Design the shaft between the steering wheel's boss and the first universal joint of a small road vehicle.

Measure from the floor of the boss's socket, down the column. The boss grips the first 45 mm, and the joint's socket the last 30 mm, with its floor at 295.2 mm. Both sockets are bored 19.10 mm. Each has a 6 mm hardened dowel pin across it, 15 mm from its floor; the two pins are parallel. Two plastic bushes, bored 19.2 mm, carry the shaft from 189 to 209 mm and from 245 to 265 mm. A collar with a set screw sits just above them.

The driver turns it with up to 15 N·m, and may lean on the wheel with 300 N sideways, 70 mm above the datum. It is exposed to damp air. Two a year.

All the bores suit 19.05 mm, which is a stock size of bar, so the shaft is sawn from C45 and needs no turning. It is 295.2 mm long and reaches both socket floors.

The side load decides the strength. From the wheel to the first bush is 70 + 189 = 259 mm, so 300 N bends the shaft with 78 N·m. A solid 19.05 mm bar has a section modulus of 679 mm³, which gives 114 MPa, well inside what C45 bears.

Two cross holes, 15 mm from the ends and parallel, are reamed to 5.98 mm, so that the 6 mm pins press in and the steering has no play there. At 15 N·m each pin sees 790 N at the shaft's surface, or 28 MPa in shear.

Black paint keeps off rust; fits are masked.

CAD program (CadQuery, mm):

```python
"""Upper shaft."""

import cadquery as cq

PRESS = 0.02

WHEEL_DISH = 30
BOSS_LONG = 85
SHAFT_D, SHAFT_SOCKET, PIN_D, PIN_IN, BOSS_SOCKET = 19.05, 30, 6, 15, 45
BLOCK_AT = 262
BLOCK_LONG = 70
COLUMN_BUSH = (25, 20, 31, 3)
YOKE_LONG = 57
CROSS_AT = BLOCK_AT + BLOCK_LONG + COLUMN_BUSH[3] + 0.2 + YOKE_LONG
SHAFT_TOP_AT = WHEEL_DISH + BOSS_LONG - BOSS_SOCKET
UPPER_SHAFT_LONG = CROSS_AT - YOKE_LONG + SHAFT_SOCKET - SHAFT_TOP_AT

length = UPPER_SHAFT_LONG

holes = (
    cq.Workplane("YZ")
    .pushPoints([(0, PIN_IN), (0, length - PIN_IN)])
    .circle((PIN_D - PRESS) / 2)
    .extrude(SHAFT_D, both=True)
)

shaft = cq.Workplane("XY").circle(SHAFT_D / 2).extrude(length).cut(holes)

result = shaft
```
